This shaft carries a track's drive wheel on a small robot. Positions are from the robot's centre plane.

- Inner end: a stop at 1.0 mm, with 0.2 mm of play in the middle position.
- Bearings: brass bores of 3.6 mm, at 3 to 6.25 and 19.45 to 22.7 mm.
- A loose acetal gear with a 3.65 mm bore turns on it between 6.3 and 13.7 mm, greased, at 12 times the shaft's speed. A hub with a 3.5 mm bore follows, up to 18.3 mm, fixed by a set screw that needs a flat.
- Drive wheel: plastic, with a blind hexagon bore 3.05 mm across flats. Its floor rests on the shaft's end, at 50.2 mm. Three soft ribs line the last 5 mm of the bore. It must not work its way off.
- Load in a jam: 0.45 N m, with 30 N sideways at 44.2 mm.
- Dry rooms. 4,000 a year.

Drawn hexagon bar, 3 mm across flats, meets every neighbour at once: it drives the wheel, gives the set screw a flat, and its corners, 3.46 mm over, turn in the round bores. The corners will wear the brass slowly, which is acceptable at drive-wheel speed. The loose gear rubs on them 11 times as fast, so the grease matters most there.

Length is 49 mm, from 1.2 to 50.2. The overhang decides the material. In a jam, 30 N acts 23 mm beyond the middle of the outer bearing: 690 N mm, or 245 MPa at the corners, with about 90 MPa of shear from the torque. Drawn C45 bears that; zinc plating keeps off rust.

The ends are faced and chamfered, so that they enter the bearings and do not scrape the wheel's ribs away. A groove of 2.7 mm diameter and 0.8 mm width starts 1.6 mm from the outer end. The soft ribs creep into it and keep the wheel on.

CAD program (build123d, mm):

```python
"""Output shaft. z runs outward from its inner end, which lies 1.2 mm from the robot's centre plane."""

import math
from build123d import *

LEAD_IN = 0.3  # the chamfer at each end takes half of this off the flats
OUTPUT_AF, OUTPUT_L = 3, 49
OUTPUT_RING = (2.7, 0.8, 2.4)  # a groove that the sprocket's ribs creep into: diameter, width, far edge from the outer end


def outline(points, plane=Plane.XY):
    """A straight-sided sketch."""
    with BuildSketch(plane) as sketch:
        with BuildLine():
            Polyline(*points, close=True)
        make_face()
    return sketch.sketch


def hexagon(across_flats, z=0):
    with BuildSketch(Plane.XY.offset(z)) as sketch:
        RegularPolygon(across_flats / 2, 6, major_radius=False)
    return sketch.sketch


corner, end = OUTPUT_AF / math.sqrt(3), OUTPUT_AF / 2 - LEAD_IN / 2
run = corner + LEAD_IN - end
with BuildPart() as shaft:
    extrude(hexagon(OUTPUT_AF), OUTPUT_L)
    revolve(outline([(0, 0), (end, 0), (end + run, run), (end + run, OUTPUT_L - run), (end, OUTPUT_L), (0, OUTPUT_L)], Plane.XZ),
            Axis.Z, mode=Mode.INTERSECT)
    with BuildSketch(Plane.XY.offset(OUTPUT_L - OUTPUT_RING[2])):
        Circle(OUTPUT_AF)
        Circle(OUTPUT_RING[0] / 2, mode=Mode.SUBTRACT)
    extrude(amount=OUTPUT_RING[1], mode=Mode.SUBTRACT)

result = shaft.part
```
